The frame of a stainless sack gripper is bolted through square tubes, and tightening the screws would dent them. Something inside the tube must take the screw's force.

- Tube: 38.1 mm square, wall 3.175 mm.
- The screw is M8 and passes the tube from top to bottom, tightened to 10 kN.
- Upper wall: hole 13 mm, through which the piece is dropped in. Lower wall: hole 9 mm, on which it stands.
- A flat aluminium bar lies on top of the tube and is pressed down by the screw.
- Salt dust and washing down.
- Four per gripper, 1,600 a year.

A plain length of tube around the screw does the job. It stands on the lower wall and ends level with the top of the beam, so it is 38.1 − 3.175 = 34.9 mm long. The bar above then presses on the sleeve and not only on the hollow tube.

Stock tube of 12.7 × 1.59 mm drops through the 13 mm hole and leaves a 9.5 mm bore for the screw. It only has to be sawn to length, tumbled and passivated. The grade is 316, like the beam around it, so there is no mixed metal inside a closed tube.

The ring has 55 mm² of section, and 10 kN gives 180 MPa. That is near the 205 MPa at which soft 316 yields, so the screws must go in with a torque wrench. Even then friction can raise the force by about a quarter, to 12.5 kN, which gives 225 MPa and would squash a soft sleeve. The tube must therefore be bought with a yield of at least 250 MPa on its mill certificate, and must not be annealed afterwards.

The model, in build123d:

```python
"""Beam sleeve."""

import math
from build123d import *

BEAM = 38.1
BEAM_WALL = 3.175
SLEEVE, SLEEVE_WALL = 12.7, 1.5875  # keeps a frame screw from crushing the beam
HERE = Location()


def oblong(x0, x1, y0, y1, radius=0):
    return (x0, y0, radius), (x1, y0, radius), (x1, y1, radius), (x0, y1, radius)


def outline(corners):
    """A flat face through corners (x, y) or (x, y, radius)."""
    if sum(a[0] * b[1] - a[1] * b[0] for a, b in zip(corners, [*corners[1:], corners[0]])) < 0:
        corners = corners[::-1]
    points, ends, edges = [Vector(c[0], c[1]) for c in corners], [], []
    for k, (corner, point) in enumerate(zip(corners, points)):
        start = end = point
        if len(corner) > 2 and corner[2]:
            back, on = (points[k - 1] - point).normalized(), (points[(k + 1) % len(points)] - point).normalized()
            half, radius = math.radians(back.get_angle(on)) / 2, corner[2]
            start, end = (point + way * (radius / math.tan(half)) for way in (back, on))
            edges.append(Edge.make_three_point_arc(start, point + (back + on).normalized() * (radius / math.sin(half) - radius), end))
        ends.append((start, end))
    edges += [Edge.make_line(ends[k - 1][1], start) for k, (start, _) in enumerate(ends) if (ends[k - 1][1] - start).length > 1e-6]
    face = Face(Wire(edges))
    return face if face.normal_at().Z > 0 else -face


def half_section(profile):
    """The face of corners (radius, z), ready to revolve about z."""
    return Plane.XZ * outline(profile)


def turned(profile, frame=HERE, mode=Mode.ADD):
    revolve(frame * half_section(profile), Axis.Z.located(frame), mode=mode)


with BuildPart() as sleeve:
    turned(oblong(SLEEVE / 2 - SLEEVE_WALL, SLEEVE / 2, 0, BEAM - BEAM_WALL))

result = sleeve.part
```
